- The coil of a short-circuit release, in series with a 20 A breaker's contacts.
- It must make the plunger strike between 60 and 100 A; the plunger needs about 420 ampere-turns.
- Datum: the plunger's axis, and the middle of the steel yoke along it.
- A plastic tube of 6.4 mm diameter goes through the coil.
- The yoke leaves 18 mm of length. Its closed side is 6.65 mm from the axis; at right angles to it, a partition stands 5.12 mm from the axis.
- Opposite the partition, two copper plates, 11 mm wide, face the coil 6.8 mm from the axis. One ends 2 mm below the middle, the other begins 4 mm above it. The coil's ends are brazed flat to them.
- 50,000 a year.

With 5.5 turns the plunger strikes at 420 / 5.5 = 76 A, near the middle of the range. The half turn matters: both ends then leave the coil towards the plates.

The wire is copper ETP, 1.7 mm thick. That is 2.27 mm², or 8.8 A/mm² at 20 A. It is stiff enough to be wound on a mandrel and to stand without a bobbin.

The bore is 6.6 mm, which slips over the tube. The outside is 10 mm over the bare copper, which leaves 0.12 mm to the partition. Enamel takes some 0.03 mm of that, and the rest is for a coil that isn't wound quite true. Wire of 1.8 mm would leave only 0.02 mm, less than its enamel needs, and would foul the partition. A pitch of 2.5 mm leaves 0.8 mm between turns and makes the coil 15.5 mm long, within the yoke's 18.

Each end runs to its plate and turns inward in an 8 mm lap, which gives a long brazed joint. The laps lie about 6.9 mm either side of the middle, so each meets its own plate.

The model, in CadQuery:

```python
"""Coil B20. Z is the plunger's axis; z = 0 is where the winding starts, 6.875 mm below the yoke's middle. The plates lie towards -Y."""

from math import hypot, pi, sqrt
import cadquery as cq

PLATE_U = 24
PLATE_T = 1.2
PLATE_FRONT = PLATE_U + PLATE_T
COILS = {"B6": (0.9, 1, 16.5), "B10": (1.2, 1.35, 10.5), "C10": (1.4, 2.5, 5.5), "B16": (1.6, 2.1, 6.5), "B20": (1.7, 2.5, 5.5)}  # bare wire, pitch with room for its enamel, turns
COIL_U, COIL_BORE, COIL_LAP, COIL_BEND = 32, 6.6, 8, 2.2


def wound_wire(r, pitch, turns, d, leg, lap, bend):
    """A right-handed coil about Z that starts on +X and ends on -X, with a straight, level leg at each end; a lap is bent inward from each leg."""
    height, steps = pitch * turns, round(2 * turns)
    half_turn = cq.Wire.makeHelix(pitch, pitch / 2, r).Edges()[0]
    helix = [
        half_turn.moved(cq.Location(cq.Vector(0, 0, k * pitch / 2), cq.Vector(0, 0, 1), 180 * k))
        for k in range(steps)
    ]

    # the wire's direction where it leaves the helix
    length = hypot(2 * pi * r, pitch)
    along, rise = 2 * pi * r / length, pitch / length

    knee_y, knee_z = -(1 + along) * d / 4, -rise * d / 4
    corner_y = knee_y - (leg - d / 2)
    short = bend * (1 - sqrt(0.5))

    # from the tip of the first lap to the start of the helix
    first = [
        cq.Vector(r - lap, corner_y, knee_z),
        cq.Vector(r - bend, corner_y, knee_z),
        cq.Vector(r - short, corner_y + short, knee_z),
        cq.Vector(r, corner_y + bend, knee_z),
        cq.Vector(r, knee_y, knee_z),
        cq.Vector(r, 0, 0),
    ]
    # the other leg is the first one turned half round, about a line along Y at mid-height
    last = [cq.Vector(-p.x, p.y, height - p.z) for p in reversed(first)]

    path = cq.Wire.assembleEdges([
        cq.Edge.makeLine(first[0], first[1]),
        cq.Edge.makeThreePointArc(*first[1:4]),
        cq.Edge.makeLine(first[3], first[4]),
        cq.Edge.makeTangentArc(first[4], cq.Vector(0, 1, 0), first[5]),
        *helix,
        cq.Edge.makeTangentArc(last[0], cq.Vector(0, -along, rise), last[1]),
        cq.Edge.makeLine(last[1], last[2]),
        cq.Edge.makeThreePointArc(*last[2:5]),
        cq.Edge.makeLine(last[4], last[5]),
    ])
    return cq.Workplane("YZ", origin=first[0].toTuple()).circle(d / 2).sweep(cq.Workplane("XY").add(path))


def coil_winding(rating):
    """Radius, pitch, turns, wire and leg; the legs reach down to the plates that the laps are brazed on."""
    wire, pitch, turns = COILS[rating]
    leg = COIL_U - PLATE_FRONT - wire / 2
    return (COIL_BORE + wire) / 2, pitch, turns, wire, leg


rating = "B20"

result = wound_wire(*coil_winding(rating), COIL_LAP, COIL_BEND)
```
